Tightened by hand or a light wrench, up to 4 N·m, this nut closes the cable entry of an outdoor solar connector and must not shake loose. All positions are behind the body's shoulder, where its travel ends: an M15×1.5 male thread from 3.5 to 11 mm; two sprung pawls from 0.7 to 3 mm, with tips 8.15 mm off axis; a flange 12.8 mm across on the rim at 11; and fingers 11.8 mm across whose tips, at 20.5, must close by about 1.5 mm a side during the last 2.5 mm of travel. Before those 2.5 mm it should spin freely, cables up to 7 mm pass through it, and it has to stay within a 22 mm channel.

To close the fingers by 1.5 mm in 2.5 mm of travel, the inside needs a cone of about 32°, which gives 1.56 mm. It narrows from 13.2 mm to the 8.5 mm cable hole. Glass-filled PA6 carries the thrust, about 1.3 kN at 4 N·m. The thread is moulded on a core that unscrews. The ratchet teeth would lock a turning core, so a sleeve round it forms the skirt and teeth, and draws straight off first.

Twelve teeth in the 16.5 mm skirt stand in to 15.5 mm and catch the pawls by 0.4 mm. One flank is a ramp for tightening and the other is steep against loosening, so the nut can slip back 30° at most. The teeth begin 0.5 mm inside the mouth, so a nut still 2.5 mm from its shoulder just clears the pawls.

Outside it is 18.5 mm across and 21.5 mm long, with twelve shallow flutes for grip. They stop 5.5 mm short of the front and leave the thin skirt whole.

CAD program (FreeCAD, mm):

```python
"""Gland nut. x = 0 is its mouth, which meets the body's shoulder at the end of travel; the cable's end is toward -X."""

import math

import FreeCAD as App
import Part
from FreeCAD import Vector

BODY_D = 18.5
EDGE_R = 0.3
NECK_L = 3.5
DRAFT = 0.6
THREAD_D = 15
TAIL_L = 11
PLAY = 0.3  # how far the skirt's bore runs back past NECK_L
NUT_L, NUT_GAP, NUT_BACK_D, NUT_R, CABLE_HOLE_D = 21.5, 2.5, 18, 2.3, 8.5
FLUTES, FLUTE_R, FLUTE_DEPTHS, NUT_BAND = 12, 3.5, (0.55, 0.4), 5.5
SKIRT_D, NUT_BORE_D, CONE = 16.5, 13.2, 32  # the nut's inside
TEETH, TOOTH_D, TOOTH_X, TOOTH_RAMP, TOOTH_LAND = 12, 15.5, 0.5, 2, 0.3  # the ratchet in its skirt
CLAW_D = 11.8
CLAW_L = 9.5

ORIGIN = Vector(0, 0, 0)
X_AXIS = Vector(1, 0, 0)


def half_section(*rows):
    """The face between the X axis and an outline of (x, diameter) rows, to revolve."""
    points = [Vector(rows[-1][0], 0, 0)]
    points += [Vector(x, d / 2, 0) for x, d in reversed(rows)]
    points += [Vector(rows[0][0], 0, 0), points[0]]
    return Part.Face(Part.makePolygon(points))


def nut_bore():
    """Skirt, thread and the cone that closes the fingers; it meets their tips when the mouth is still NUT_GAP from the shoulder"""
    cone = [(NUT_GAP - TAIL_L - CLAW_L + (d - CLAW_D) / 2 / math.tan(math.radians(CONE)), d)
            for d in (CABLE_HOLE_D, NUT_BORE_D)]
    return half_section((-NUT_L, CABLE_HOLE_D), *cone, (-TAIL_L - 1.5, NUT_BORE_D + 0.2), (-TAIL_L - 0.5, THREAD_D),
                        (-NECK_L - 0.5, THREAD_D), (-NECK_L - PLAY, SKIRT_D - 0.1), (0, SKIRT_D))


def tooth_section(x, inset):
    """Outline of a tooth at x, its free sides drawn in by inset; the outer side stays buried in the skirt"""
    slope = TOOTH_RAMP / ((SKIRT_D - TOOTH_D) / 2)
    drop = inset * math.sqrt(1 + slope ** 2)
    tip = TOOTH_D / 2 + inset
    points = [Vector(x, tip, inset),
              Vector(x, SKIRT_D / 2 + 0.1, inset),
              Vector(x, SKIRT_D / 2, TOOTH_LAND + TOOTH_RAMP - drop),
              Vector(x, tip, TOOTH_LAND + slope * inset - drop)]
    return Part.makePolygon(points + points[:1])


sections = []
for x, depth in zip((-NUT_L, -NUT_BAND), FLUTE_DEPTHS):
    y = (BODY_D + (BODY_D - NUT_BACK_D) * x / NUT_L) / 2 + FLUTE_R - depth
    sections.append(Part.Wire(Part.makeCircle(FLUTE_R, Vector(x, y, 0), X_AXIS)))
flute = Part.makeLoft(sections, True)

nut = half_section((-NUT_L, NUT_BACK_D), (0, BODY_D)).revolve(ORIGIN, X_AXIS, 360)
nut = nut.makeFillet(NUT_R, [e for e in nut.Edges if e.CenterOfMass.x < -NUT_L + 1e-4])
nut = nut.makeFillet(EDGE_R, [e for e in nut.Edges if e.CenterOfMass.x > -1e-4])
for k in range(FLUTES):
    nut = nut.cut(flute.rotated(ORIGIN, X_AXIS, 360 * (k + 0.5) / FLUTES))
nut = nut.cut(nut_bore().revolve(ORIGIN, X_AXIS, 360))

# the teeth stop short of the mouth, so that a loose nut runs free
tooth_l = NECK_L + 0.5 - TOOTH_X
tooth = Part.makeLoft([tooth_section(-NECK_L - 0.5, 0),
                       tooth_section(-TOOTH_X, tooth_l * math.tan(math.radians(DRAFT)))], True, True)
nut = nut.fuse([tooth.rotated(ORIGIN, X_AXIS, 360 * k / TEETH) for k in range(TEETH)]).removeSplitter()

result = nut
Part.show(result)
```
